- One of a pair that holds a cross sleeve behind a raised probe foot, so that a knock cannot tip the foot.
- Datum: the M3 screw through the bracket's eye, from which the pair hangs.
- The bracket's flat front face lies 4.86 mm behind the datum.
- The foot's back stands 2.6 mm ahead of it, and its upper end reaches from well below to 6.5 mm below the datum. The foot is 19 mm wide there, so links 20 mm apart may reach past its back on either side.
- Sleeve: 5 mm across, 20 mm long, on its own M3 screw between the two links.
- Worst knock: 420 N on the sleeve, backward, shared by the pair.
- Each link has at least 10 mm of width outside the sleeve's end.
- Wet. 120 a year.

On a single screw the link would swing away when the foot hits the sleeve. I give it a straight back edge exactly 4.86 mm behind the upper hole, so it lies flat on the bracket's face and cannot turn backward.

The second hole is 7.5 mm below the first. The sleeve then meets the top of the foot's back, where its lever is longest, with 0.1 mm of clearance.

Each link takes 210 N. Even if the upper hole carried all of 210 N × 7.5 mm, bending there would be about 21 MPa in a link 5 mm thick, so 6061 is ample. Outline and both 3.4 mm holes are milled from the block in one clamping, which keeps hole and back edge true to each other, and the side that was held is faced off afterwards.

The model, in FreeCAD:

```python
"""Probe link. Its back lies on the bracket's face."""

import math
import FreeCAD as App
import Part
from FreeCAD import Vector

CLEAR = {2: 2.2, 2.5: 2.9, 3: 3.4, 4: 4.5, 5: 5.5}
BODY = (-4.5, 11.5, 9.5, 5, 3.5)
SWIVEL_Z, TILT = 17.5, 25
FORK_TOP = 32.5
LINK_DROP = 7.5
LINK_T = 5
LINK_FOOT_R = 3.5
LINK_HEEL_R = 2
LINK_PLAY = 0.1
SLEEVE = (3.2, 5)


def polar(r, angle):
    return r * math.cos(math.radians(angle)), r * math.sin(math.radians(angle))


def round_hull(circles):
    """The face that a belt would enclose round circles (x, y, r), given anticlockwise."""
    pairs = list(zip(circles, circles[1:] + circles[:1]))
    normals = [math.degrees(math.atan2(b[1] - a[1], b[0] - a[0]) - math.acos((a[2] - b[2]) / math.dist(a[:2], b[:2]))) for a, b in pairs]
    rim = lambda c, angle: Vector(c[0], c[1], 0) + Vector(*polar(c[2], angle), 0)
    edges = []
    for (a, b), here, after in zip(pairs, normals, normals[1:] + normals[:1]):
        edges.append(Part.LineSegment(rim(a, here), rim(b, here)).toShape())
        edges.append(Part.Arc(rim(b, here), rim(b, here + (after - here) % 360 / 2), rim(b, after)).toShape())
    return Part.Face(Part.Wire(edges))


FORK_FRONT = (BODY[0] - (FORK_TOP - SWIVEL_Z) * math.sin(math.radians(TILT))) / math.cos(math.radians(TILT))  # the bracket's front face; like the foot's back, BODY[0], it is measured from the foot's swivel
LINK_X = BODY[0] - LINK_PLAY - SLEEVE[1] / 2
LINK_HOLES = [(0, 0), (0, -LINK_DROP)]

r = LINK_X - FORK_FRONT
link = round_hull([(0, 0, r), (LINK_HEEL_R - r, -LINK_DROP, LINK_HEEL_R), (0, -LINK_DROP, LINK_FOOT_R)]).extrude(Vector(0, 0, LINK_T))
for x, y in LINK_HOLES:
    link = link.cut(Part.makeCylinder(CLEAR[3] / 2, LINK_T, Vector(x, y, 0)))

result = link
Part.show(result)
```
